Each side of a toy robot's head carries a round ornamental ear, 200,000 a year in all. The head is two shells, front and back, whose upright seam runs through the ear's centre. Taking the seat on the head's side as datum, there is a flat 17.2 mm across, a wall 2.2 to 2.5 mm thick behind its middle, and a 6.7 mm square opening in the middle, half of it in each shell, so that a part can be laid in before the head is closed. A child can grip the ear, so it must bear a 90 N pull straight out; it must not turn, and it is handled daily indoors.

The pull decides how the ear is held. Glue on a small flat would depend on the operator, so I let the head's shells trap it. A 6.6 mm square stem fills the opening and stops it turning. Behind the wall, 2.55 mm from the seat, a flange 1.35 mm thick reaches 1.2 mm past the stem above and below. At 90 N its two roots shear at 90 / (2 x 6.8 x 1.35) = 5 MPa, which is low for ABS.

The cap is 18 mm across, so it covers the edge of the flat, and rises in steps to about 2.5 mm, with shallow grooves in its face. A 4 mm core from behind hollows the stem and leaves about 2 mm at the centre, which limits sink marks there only. From the core out to the top step, a cap 4.5 mm high would be solid, about 4.3 mm thick, and its face would sink. So the steps are low, and the cap is nowhere thicker than 2.4 mm. If the 90 N pulls at two opposite edges, it bends the cap beside the stem, where that is 16.7 mm wide and on average 1.8 mm thick: 45 x 5.7 / (16.7 x 1.8 x 1.8 / 6) = 28 MPa, and ABS yields at about 40. It is injection moulded; two slides free the groove between cap and flange. It is painted before assembly, so the head needs no masking.

CAD program (CadQuery, mm):

```python
"""Ear. A stepped cap. Its square stem has a flange, which the halves of the head trap."""

import math
import cadquery as cq

WALL = 2.0
DRAFT = 1.0
EAR_D = 18
EAR_HIGH = 2.5  # low, so that the solid cap round the core doesn't sink
EAR_STEM = 6.6


def tan(degrees):
    return math.tan(math.radians(degrees))


def prism(length, width, radius, z0, z1, draft=DRAFT):
    """A round-cornered block drawn from z0 to z1, narrowing by the draft. It has its true size at z0."""
    inset = abs(z1 - z0) * tan(draft)
    start = cq.Sketch().rect(length, width).vertices().fillet(radius)
    end = cq.Sketch().rect(length - 2 * inset, width - 2 * inset).vertices().fillet(radius - inset)
    return (
        cq.Workplane("XY")
        .placeSketch(start.moved(cq.Location((0, 0, z0))), end.moved(cq.Location((0, 0, z1))))
        .loft(ruled=True)
    )


def bar(x0, x1, y, width, z0, z1, draft):
    """A round-ended bar along x, from x0 to x1."""
    return prism(abs(x1 - x0) + width, width, width / 2 - 0.05, z0, z1, draft).translate(((x0 + x1) / 2, y, 0))


r, stem, h = EAR_D / 2, EAR_STEM / 2, EAR_HIGH

# The stepped cap, as (radius, height) corners
profile = (
    cq.Sketch()
    .polygon([
        (0, 0.1), (r, 0.1), (r - 0.3, 1.0), (r - 1.2, 1.1), (r - 1.5, 1.7),
        (r - 3.2, 1.9), (r - 3.4, h - 0.2), (0, h + 0.1), (0, 0.1),
    ])
    .vertices(cq.selectors.NearestToPointSelector((r - 1.5, 1.7, 0)))
    .fillet(0.6)
    .reset()
    .vertices(cq.selectors.NearestToPointSelector((r - 3.4, h - 0.2, 0)))
    .fillet(0.4)
    .reset()
)
ear = (
    cq.Workplane("XZ")
    .placeSketch(profile)
    .revolve(360, (0, 0, 0), (0, 1, 0))
    .rotate((0, 0, 0), (0, 0, 1), 37)
)

# The stem and its flange
ear = ear.union(
    cq.Workplane("XY", origin=(0, 0, -3))
    .rect(2 * stem, 2 * stem)
    .extrude(3.5)
    .edges("|Z")
    .fillet(0.8)
)
ear = ear.union(prism(2 * stem + 0.2, 2 * stem + 2.4, 1, -WALL - 0.55, -WALL - 1.9))

# The core
core_r, core_high = EAR_STEM / 2 - 1.3, h - 1.9 + 5
ear = ear.cut(
    cq.Workplane(obj=cq.Solid.makeCone(core_r, core_r - core_high * tan(DRAFT), core_high, cq.Vector(0, 0, -5)))
)

# The grooves in the top and the notches in the step
for side in (1, -1):
    for y in (-2, 0, 2):
        ear = ear.cut(bar(side * 2.4, side * (4.8 - abs(y) / 3), y, 1.3, h + 1, h - 0.6, 8))
    ear = ear.cut(bar(side * 6.5, side * 8.6, 0, 1.3, h, 1.3, 5))

result = ear
```
